The rear wall of a benchtop mass spectrometer holds up the rear of the equipment deck and carries a fan and all rear connections. Positions are (y, z) in mm: y right of the centreline seen from the front, z above the floor's underside.

- Floor and deck flanges: 4.1 mm holes at y = -125, 0, 125; z = 13 and 225.
- Fan, 120 mm square, inside: (-78, 301), bore 114, screws on a 105 mm square.
- Hose grommets for 48 mm holes: (116, 288), (60, 40).
- Mains inlet 27.5 × 47.5: (-95, 106.5). Network socket 28 × 24: (10, 185). Both have M3 screws 20 mm either side.
- D-sub 9, upright: (-122, 43).
- M12 gas union: (125, 385).
- Cover screws, M4 from outside: (±151, 33), (±151, 380), (±120, 420.5).

The side panels' top flanges reach in to y = ±163; the top cover's underside is at z = 434. The whole instrument weighs at most 50 kg. We build 500 yearly.

If all 50 kg stood on the deck, half of it, 245 N, would hang on this wall's three deck holes. That is 82 N each, or 82 / (4.1 × 1.5) = 13 MPa of bearing pressure, so 1.5 mm steel is ample. Galvanised sheet needs no paint, and its bare face earths the covers and sockets screwed to it.

A laser cuts all the openings in one setting, whatever their shape. Two 26 mm side flanges, bent forward, stiffen a sheet that loses much of its width to the fan's 114 mm hole. They stand 320 mm apart outside, 3 mm clear of the panels' flanges on each side.

The covers' M4 screws go in last, when nobody can hold a nut inside. Their holes are therefore 5.4 mm, for pressed-in nuts, and the mains and network sockets have 4.2 mm holes for M3 ones. The cover holes at y = ±151 end 3.3 mm before the bend, so the nuts sit on flat sheet. The wall is 431 mm high and stays 3 mm below the top cover.

The part in OpenSCAD (millimetres):

```openscad
// Rear wall, centred, with its outer face on z = 0 and its flanges toward +z, which is forward.
// Its x is the instrument's y; its y is the height above the floor's underside, less 215.5.

$fn = 180;
eps = 0.01;

AXIS_Y = 60;  // the ion axis
AXIS_Z = 303;

WIDTH = 350;
HEIGHT = 450;
SHEET = 1.5;
COVER_H = 29;
FOOT_H = 15;
DECK_Z = 255;
WALL_H = 431;
FAN_PITCH = 105;
FAN_BORE = 114;
FAN_Y = -78;
FAN_Z = 316;
REAR_WALL = [0, FOOT_H + WALL_H / 2];
COVER_Z = HEIGHT - COVER_H / 2;

// Places on the wall are [y, z] of the instrument, with z from the table, FOOT_H below the floor's underside.
FANS = [[FAN_Y, FAN_Z]];
HOOD_SCREWS = [for (i = [-1, 1], j = [-1, 1]) [FAN_Y + i * FAN_PITCH / 2, FAN_Z + j * FAN_PITCH / 2]];
PAN_RIVETS = [for (y = [-125, 0, 125]) [y, FOOT_H + 13]];
DECK_RIVETS = [for (y = [-125, 0, 125]) [y, DECK_Z - 15]];
COVER_SCREWS = [for (p = [[151, 48], [151, 395], [120, COVER_Z]], s = [-1, 1]) [s * p[0], p[1]]];
GALLERY_Y = 56;
HOSE_GATES = [[AXIS_Y + GALLERY_Y, AXIS_Z], [AXIS_Y, AXIS_Z - 143 - 105]];  // first stage, turbo outlet
INLET = [-95, 121.5];
NETWORK = [10, 200];
REMOTE = [-122, 58];
JACK_X = 12.5;
SOCKETS = [[INLET, [27.5, 47.5]], [NETWORK, [28, 24]], [REMOTE, [11, 19]]];  // place, cut-out
SOCKET_SCREWS = [for (place = [INLET, NETWORK], s = [-1, 1]) place + [s * 20, 0]];
JACK_POSTS = [for (s = [-1, 1]) REMOTE + [0, s * JACK_X]];
GAS_UNION = [125, 400];
HOSE_GROMMET_D = 48;

// Cuts its 2D children through the sheet at each spot.
module through(spots) {
    for (spot = spots)
        translate([spot[0] - REAR_WALL[0], spot[1] - REAR_WALL[1], -eps])
            linear_extrude(SHEET + 2 * eps)
                children();
}

module holes(spots, d) {
    through(spots) circle(d = d);
}

// A section with rounded lower corners.
module trough(w, low, high, r) {
    hull() {
        for (s = [-1, 1])
            translate([s * (w / 2 - r), low + r]) circle(r);
        translate([-w / 2, high - 1]) square([w, 1]);
    }
}

// A sheet pan on z = 0, with bent flanges at +x and -x.
module tray(w, h, t, wall) {
    rotate([90, 0, 0])
        linear_extrude(h, center = true)
            difference() {
                trough(w, 0, wall, 2 * t);
                trough(w - 2 * t, t, wall + 1, t);
            }
}

difference() {
    tray(WIDTH - 30, WALL_H, SHEET, 26);
    holes(FANS, FAN_BORE);
    holes(HOOD_SCREWS, 4.5);
    holes(concat(PAN_RIVETS, DECK_RIVETS), 4.1);
    holes(COVER_SCREWS, 5.4);
    holes(SOCKET_SCREWS, 4.2);
    holes(JACK_POSTS, 3.1);
    holes([GAS_UNION], 12.5);
    holes(HOSE_GATES, HOSE_GROMMET_D);
    for (socket = SOCKETS)
        through([socket[0]]) square(socket[1], center = true);
}
```
